In a drum motor, 48 magnet arcs turn round a fixed stator with a 0.5 mm air gap; this part holds them, closes their flux path and passes up to 11 N·m to the roller's tube, which has a 63.2 mm bore and is slid over it. A cap closes each end with a bearing inside a press-fit spigot, 58.04 mm across and 18 mm long, which may bring 1,000 N sideways; measured from the first cap's flange face, the second's is at 264 mm. The magnets lie between 51 and 238 mm, each 17° wide, from radius 26.5 mm, where the field is about 1 T, to 28.85 mm, and want 0.15 mm of glue behind them; the space is closed against dust and splashes, and 10,000 sleeves are needed a year.

Flux sets the wall. Half a magnet's width is 26.5 × 0.297 / 2 = 3.9 mm, and at 1 T that puts 3.9 / 2.45 = 1.6 T into a 2.45 mm wall. At 2 mm it would be 1.95 T, close to saturation. Plain S235 carries this well. I start from drawn tube, because boring solid bar would turn about 85% of it into chips.

The 58 mm bore runs plain from end to end and is honed. Both bearing caps and the magnets then share one axis, which protects the 0.5 mm air gap, and the caps get their 0.04 mm press fit. The side load is only 1,000 / (58 × 18) = 1 MPa on a spigot's seat.

The outside is ground to 62.9 mm, leaving 0.3 mm of play in the tube for glue. The 11 N·m shears that glue at under 0.01 MPa. Lead-ins 1.5 mm long start the sleeve, which is phosphated.

The part in build123d (millimetres):

```python
"""Rotor sleeve."""

import math
from build123d import *

TUBE_D = 67
TUBE_WALL = 1.9
TUBE_BORE = TUBE_D - 2 * TUBE_WALL
EDGE, LEAD = 0.3, 1.5  # broken edges, and the length of the 15 degree lead-ins
LEAD_DROP = round(LEAD * math.tan(math.radians(15)), 1)
SLEEVE_PLAY = 0.3
MOTOR_L, SLEEVE_D, SLEEVE_BORE = 278, TUBE_BORE - SLEEVE_PLAY, 58
END_FLANGE_T = 11
INNER_FLANGE_T = 3
SLEEVE_L = MOTOR_L - END_FLANGE_T - INNER_FLANGE_T
ON_Z = (Align.CENTER, Align.CENTER, Align.MIN)


def boss(d, start, end, mode=Mode.ADD):
    with Locations((0, 0, start)):
        Cylinder(d / 2, end - start, align=ON_Z, mode=mode)


def bore(d, start, end):
    boss(d, start, end, Mode.SUBTRACT)


def rims(*places):
    """The circular edges at these (diameter, z)."""
    return [e for e in edges().filter_by(GeomType.CIRCLE)
            if any(abs(2 * e.radius - d) < 0.1 and abs(e.arc_center.Z - z) < 0.01 for d, z in places)]


def lead_in(d, z):
    rim = rims((d, z))
    end_face = next(f for f in faces().filter_by(Plane.XY) if rim[0] in f.edges())
    chamfer(rim, LEAD_DROP, LEAD, reference=end_face)


with BuildPart() as sleeve:
    boss(SLEEVE_D, 0, SLEEVE_L)
    bore(SLEEVE_BORE, 0, SLEEVE_L)
    for z in (0, SLEEVE_L):
        lead_in(SLEEVE_D, z)
        chamfer(rims((SLEEVE_BORE, z)), EDGE)

result = sleeve.part
```
